Behind the vent slots of a mains-powered laboratory instrument lie wiring and a fan. The slots are 7.5 mm wide, so a guard must stand behind the lower ones. Positions in mm: x from the middle, y forward from the rear face, z up from the bench.

- Rear panel: inner face at y 3, main slots from z 94 upward.
- Chassis side walls: inner faces at x ±140.5, each with 4.5 mm holes at y 31, z 98 and 116, reached from outside.
- An exhaust duct's floor, x ±136.5 and z 124.5 to 126, ends at y 10. The guard is fitted after it, from the rear.
- A foam strip, 274 × 7 mm and 7 mm thick, sits on the guard at z 129 to 136. It must be squeezed 25 to 30% against the panel, to keep exhaust from falling back.
- Air must pass into the space below the duct, but no hole may admit a 4 mm pin.
- Indoor air, 15 to 30 °C; 3,000 needed each year.

A perforated wall between two chassis sides suggests a plain U of sheet. I punch it from 1.5 mm galvanised steel on a turret and bend it twice. The zinc is already on the sheet, which is enough for indoor air.

The rear face stands at y 8. That leaves 5 mm to the panel, so the 7 mm foam is squeezed by 2 / 7 = 29%. The wall runs from z 90, which is 4 mm below the main slots, to z 136, the foam's upper edge.

The rear face has 87 staggered holes of 3.2 mm, too small for a 4 mm pin. They all lie below the duct's floor and let the air through. Their centres are 6 mm apart, which leaves 2.8 mm of steel between them.

The top row of holes is at z 121.5, because higher rows would spoil the seal. A row of 14 at z 127.5 would open above the duct's floor but below the foam, and its 113 mm² would let exhaust back behind the panel. The foam strip of 274 mm stops 3.5 mm short of each chassis side, which leaves 2 × 3.5 × 5 = 35 mm² open past its ends. I ask its designer for 281 mm, to reach both sides.

The side flanges reach forward to y 39. Each has two M4 threads, formed as collars in the sheet, so the screws are driven from outside and no nut has to be held. The duct's floor fits between the flanges with 2.5 mm on each side, and ends 0.5 mm short of the rear wall. Exhaust could fall through these gaps too, so I close them from above with 25 mm aluminium tape, once the guard is in and before the duct is covered. The tape is folded up the guard's inner faces, which stand 10 mm above the duct's floor. Along each flange it runs on to y 50, because the duct's own sides begin only at y 41 and leave a 2 mm slot there. If the guard is ever taken out, it needs new tape. The rear face has no threads: no other part is held there, so M3 collars and screws in it would serve nothing. The model below doesn't include the foam strip or the tape.

The part in build123d (millimetres):

```python
"""Shield."""

from math import radians, tan
from build123d import *

X, Y, Z = Vector(1, 0, 0), Vector(0, 1, 0), Vector(0, 0, 1)
CUT = Mode.SUBTRACT
STAND = (Align.CENTER, Align.CENTER, Align.MIN)

T, COLLAR = 1.5, 1.3
SIDE = 142
SHIELD_Y, SHIELD_Z = 8, (90, 136)
SHIELD_SPOTS = [(31, 98), (31, 116)]


def on(points, way=Z):
    return Locations(*[Plane(p, z_dir=way).location for p in points])


def peg(points, way, d, length, draft=0, mode=Mode.ADD):
    with on(points, way):
        if draft:
            Cone(d / 2, d / 2 - length * tan(radians(draft)), length, align=STAND, mode=mode)
        else:
            Cylinder(d / 2, length, align=STAND, mode=mode)


def bore(points, way, d, depth, draft=0):
    peg(points, way, d, depth, draft, CUT)


def collars(points, way, d, t=T):
    """Extruded and tapped holes in sheet, from its plain face."""
    peg(points, way, d + t, t + COLLAR)
    bore(points, way, d, t + COLLAR)


def bent(plane, points, depth, t=T):
    """Sheet along a middle line, with an inside radius of one thickness."""
    with BuildSketch(plane) as sketch:
        with BuildLine():
            FilletPolyline(*points, radius=1.5 * t)
        trace(line_width=t)
    extrude(sketch.sketch, depth, dir=plane.z_dir)


def level(z):
    return Plane.XY.offset(z)


x, y = SIDE - 1.5 * T, SHIELD_Y + T / 2
holes = [(5.2 * i, SHIELD_Y, 106.5 + 6 * j + 3 * (i % 2)) for i in range(-14, 15) for j in range(3)]  # all below the duct's floor
with BuildPart() as part:
    bent(level(SHIELD_Z[0]), [(-x, 39), (-x, y), (x, y), (x, 39)], SHIELD_Z[1] - SHIELD_Z[0])
    bore(holes, Y, 3.2, T)
    for s in (1, -1):
        collars([(s * (SIDE - T), *p) for p in SHIELD_SPOTS], -s * X, 4)

result = part.part
```
